Two work lamps light the ground ahead of a field robot, each standing on the front of a gear reducer, and we need the piece between them, 40 a year. From the reducer's axis and its flat front face, two M8 threads lie 60 mm up and 36 mm to each side, the case's top edge is 86 mm up, and the middle 44 mm of the face is ribbed and needs air; the 1.35 kg lamp stands 203 mm up on two M6 threads, 25 mm to each side and 20 mm behind the face, with its weight about 50 mm above its foot and 37.5 mm outboard of the reducer's middle. Expect rain, mud and shocks of 5 g.

An L of 5 mm stainless sheet reaches from the threads to the lamp with one fold. It stands against the front face and turns back over the reducer, 35 mm deep, which puts the M6 holes where the lamp needs them.

A notch 48 mm wide runs from the lower edge to the case's top edge and leaves the ribs open. It leaves two legs of 24 mm, each with a 9 mm hole. They are the weakest place: 5 g on the lamp is 66 N, about 193 mm above the screws, so 12.8 N m, or 6.4 on each leg. The lamp's weight lies 37.5 mm outboard, so the same 66 N also twists the bracket by 2.5 N m. Over the 72 mm between the screws that puts 34 N more on the outer leg, and along the 26 mm from the notch's top to the screw it adds up to 0.9 N m. On the 15 mm of metal left beside that leg's hole, 7.3 N m is about 117 MPa, and 3 mm sheet would reach 324, above the yield of 304 stainless. At the top, a 30 mm gap divides the ledge into two ears, one for each lamp screw. The part is laser-cut, folded, tumbled and passivated, so chipped paint can't start rust.

The part in build123d (millimetres):

```python
"""Lamp bracket. About the reducer's front face, with z from the ground; a notch clears the reducer's ribs, and two ears carry the lamp."""

import math
from build123d import *

SPROCKET = (-685, 535)
REDUCER_HALF = 86
REDUCER_EAR_Y = 36
REDUCER_EAR_Z = 60
BRACKET_T, BRACKET_Y, BRACKET_Z, BRACKET_REACH, BRACKET_NOTCH, BRACKET_GAP = 5, 48, (582, 738), 35, 48, 30
LAMP_X = -751
LAMP_FOOT = (12.5, 62.5)
LAMP_SCREW_Y = (LAMP_FOOT[1] - LAMP_FOOT[0]) / 2
CLEAR = {3: 3.4, 4: 4.5, 5: 5.5, 6: 6.6, 8: 9, 10: 11, 12: 13.5}
X, Y, Z = Vector(1, 0, 0), Vector(0, 1, 0), Vector(0, 0, 1)
ON_BASE = (Align.CENTER, Align.CENTER, Align.MIN)


def rod(d, start, way, length, mode=Mode.ADD):
    with Locations(Plane(start, z_dir=way)):
        Cylinder(d / 2, length, align=ON_BASE, mode=mode)


def hole(d, start, way, depth):
    rod(d, start, way, depth, Mode.SUBTRACT)


def block(xs, ys, zs, mode=Mode.ADD):
    with Locations((sum(xs) / 2, sum(ys) / 2, sum(zs) / 2)):
        Box(abs(xs[1] - xs[0]), abs(ys[1] - ys[0]), abs(zs[1] - zs[0]), mode=mode)


def both(half):
    return (-half, half)


def rounded(w, h, r, plane=Plane.XY):
    with BuildSketch(plane) as outline:
        RectangleRounded(w, h, r)
    return outline.sketch


def polygon(points, plane=Plane.XY):
    return plane * Face(Wire.make_polygon(points))


def folded(line, spans, t, r, plane):
    """Sheet of thickness t on the left of a line in the plane, bent at its corners with the inside radius r.
    spans: for each leg, where its two edges lie across the plane at its start and at its end."""
    points = [Vector(p) for p in line]
    ways = [(b - a).normalized() for a, b in zip(points, points[1:])]
    turns = [math.atan2(a.cross(b).Z, a.dot(b)) for a, b in zip(ways, ways[1:])]
    backs = [0, *((r + t * (turn > 0)) * math.tan(abs(turn) / 2) for turn in turns), 0]
    legs = []
    for k, way in enumerate(ways):
        length = (points[k + 1] - points[k]).length
        legs.append([(points[k] + way * s, [a + (b - a) * s / length for a, b in zip(*spans[k])]) for s in (backs[k], length - backs[k + 1])])
    with BuildPart() as sheet:
        for way, ((a, at_a), (b, at_b)) in zip(ways, legs):
            extrude(polygon([a + Z * at_a[0], b + Z * at_b[0], b + Z * at_b[1], a + Z * at_a[1]]), t, dir=Z.cross(way))
        for way, turn, (_, (end, before)), ((_, after), _) in zip(ways, turns, legs, legs[1:]):
            low, high, left = Z * max(before[0], after[0]), Z * min(before[1], after[1]), Z.cross(way)
            edge = polygon([end + low, end + high, end + high + left * t, end + low + left * t])
            revolve(edge, Axis(end + left * (r + t if turn > 0 else -r), Z * turn), math.degrees(abs(turn)))
    return plane * sheet.part


low, top = BRACKET_Z
with BuildPart() as bracket:
    add(folded([(0, low), (0, top - BRACKET_T), (BRACKET_REACH, top - BRACKET_T)], [[both(BRACKET_Y)] * 2] * 2, BRACKET_T, BRACKET_T, Plane.XZ))
    extrude(rounded(BRACKET_NOTCH, 2 * (SPROCKET[1] + REDUCER_HALF - low), 4, Plane((0, 0, low), Y, X)), -BRACKET_T, mode=Mode.SUBTRACT)
    block((-BRACKET_T, BRACKET_REACH), both(BRACKET_GAP / 2), (top - 2 * BRACKET_T, top), Mode.SUBTRACT)
    fillet(bracket.edges().filter_by(Axis.X).group_by(Axis.Z)[0], 8)
    for side in both(1):
        hole(CLEAR[8], (0, side * REDUCER_EAR_Y, SPROCKET[1] + REDUCER_EAR_Z), -X, BRACKET_T)
        hole(CLEAR[6], (LAMP_X - SPROCKET[0] + REDUCER_HALF, side * LAMP_SCREW_Y, top), -Z, BRACKET_T)

result = bracket.part
```
